A sheet-steel control box of about 2.7 kg hangs on the side of a 30 mm square upright with corners rounded to 3 mm, on two of these supports, one 80 mm above the other. Its back, 1.5 mm thick, must stand 8 mm off the upright's face. The supports are welded to the box and come off with it.

Two M4 screws per support go in from inside the box, run past the upright at 19 mm to each side of its centre line, and pull into a threaded bar on the far side. The box gets knocked in use and mustn't slip sideways or twist round the upright. Both box and upright are powder coated. Build 120 supports a year.

Screw friction alone could let a knock shift the box, so the support grips the upright by shape. It is a short S235 bar, 50 x 16 x 12 mm, with a notch milled 4 mm deep across it. The 8 mm left under the notch sets the distance to the box, and the two ends reach 4 mm over the upright's sides. The rounded corners take up 3 mm of that, so the last 1 mm meets the flat sides and stops the box. Steel is needed for welding to the box.

The notch is 30.6 mm wide, 0.3 mm a side over the 30 mm upright, which leaves room for the coating. The ends are 9.7 mm wide and take the screws in 4.5 mm holes at 19 mm. That leaves about 1.5 mm of metal between hole and notch, enough since the screws pull along the hole and the box's weight is only 26 N over two supports. Each bar is sawn from flat bar, notched and drilled, then coated together with the box.

The model, in FreeCAD:

```python
"""Box bar: the support, drawn with its box side at z = 0. In use z points level at the upright, which runs along y."""

import FreeCAD as App
import Part
from FreeCAD import Vector

M4 = (4, 0.7)
clearance = {M4: 4.5}
tube = 30
box_bar_l, box_bar_w, box_bar_t = 50, 16, 8
box_bar_h, box_bar_notch = 12, tube + 0.6  # the notch sits over the upright
clamp_bolt_y = 19
clamp_holes = [(-clamp_bolt_y, 0), (clamp_bolt_y, 0)]

part = Part.makeBox(box_bar_l, box_bar_w, box_bar_h, Vector(-box_bar_l / 2, -box_bar_w / 2, 0))
notch = Part.makeBox(box_bar_notch, box_bar_w, box_bar_h, Vector(-box_bar_notch / 2, -box_bar_w / 2, box_bar_t))
part = part.cut(notch)
for x, y in clamp_holes:
    part = part.cut(Part.makeCylinder(clearance[M4] / 2, box_bar_h + 2, Vector(x, y, -1)))

result = part.removeSplitter()
Part.show(result)
```
